Holds a gearmotor, with the wheel on its shaft, on a plastic suspension arm. Datum: the gearbox's front face on the shaft axis, z toward the wheel.
- Gearbox: 42 across, 46 long, pilot 25 by 2, four M4 on a 35 circle at 45°.
- Arm: flat seat 35 below the axis. M5 threads 12 and 26 behind the datum, 18 to each side. A shoulder on the seat, 34.3 behind the datum, locates the bracket.
- A wheel hub turns in front: 18 across from z 3, 40 across from z 11.
- Wheel load 60 N in normal driving, 110 N on a sill, at z 21. Torque up to 2.5 Nm.
- The wheel must stay square to the arm for years.
- Eight a year.

Alignment decides this part more than strength. At the first screw row the sill load gives 110 × (21 + 12) = 3,630 Nmm on a section 45 by 10, about 5 MPa. Plastic would carry that but creep out of square, so I mill an angle from 6061. Eight a year suit plain milling from block.

The face is 10 thick and 56 wide, bored 25 right through: the gearbox pilot centres in it from behind, and the hub's nose turns in it from the front. The hub's flange passes only 1 mm ahead of the face, so the M4 heads are sunk in counterbores 4.5 deep.

The foot runs back under the gearbox to 34 behind the datum, which leaves 0.3 to the arm's shoulder. It is 10 thick, with 4 mm between it and the gearbox on the centre line. An M5 head would not fit there, but 18 to each side it does.

The model, in CadQuery:

```python
"""Motor bracket. Angle that centres the gearmotor by its pilot; z = 0 is the motor's face, and the foot lies toward -y."""

from math import cos, radians, sin
import cadquery as cq

PILOT_D = 25
MOTOR_PCD = 35
BRACKET_W, BRACKET_T, BRACKET_L, FOOT_T, FOOT_OUT = 56, 10, 44, 10, 35
MOTOR_CBORE = (7.5, 4.5)
FOOT_MIDDLE, FOOT_PITCH = -19, (14, 36)                      # the foot's four holes, from the motor's face
BRACKET_HOLES = [(FOOT_MIDDLE + i * FOOT_PITCH[0] / 2, j * FOOT_PITCH[1] / 2) for i in (-1, 1) for j in (-1, 1)]
CLEAR = {3: 3.4, 4: 4.5, 5: 5.5}


def on_circle(r, count, start):
    return [(r * cos(radians(start + k * 360 / count)), r * sin(radians(start + k * 360 / count))) for k in range(count)]


MOTOR_SCREWS = on_circle(MOTOR_PCD / 2, 4, 45)

foot = cq.Workplane("XY", origin=(0, -FOOT_OUT, BRACKET_T - BRACKET_L)).box(
    BRACKET_W, FOOT_T, BRACKET_L - BRACKET_T, centered=(True, False, False)
)

bracket = (
    cq.Workplane("XY")
    .moveTo(-BRACKET_W / 2, 0)
    .lineTo(-BRACKET_W / 2, -FOOT_OUT)
    .lineTo(BRACKET_W / 2, -FOOT_OUT)
    .lineTo(BRACKET_W / 2, 0)
    .threePointArc((0, BRACKET_W / 2), (-BRACKET_W / 2, 0))
    .close()
    .extrude(BRACKET_T)
    .union(foot)
    .copyWorkplane(cq.Workplane("XY", origin=(0, 0, BRACKET_T)))
    .pushPoints([(0, 0)])
    .hole(PILOT_D)
    .edges(cq.selectors.RadiusNthSelector(0))
    .chamfer(0.4)
    .copyWorkplane(cq.Workplane("XY", origin=(0, 0, BRACKET_T)))
    .pushPoints(MOTOR_SCREWS)
    .cboreHole(CLEAR[4], MOTOR_CBORE[0], MOTOR_CBORE[1], BRACKET_T)
    .copyWorkplane(cq.Workplane("XZ", origin=(0, -FOOT_OUT, 0)))
    .pushPoints([(y, x) for x, y in BRACKET_HOLES])
    .hole(CLEAR[5], FOOT_T)
)

result = bracket
```
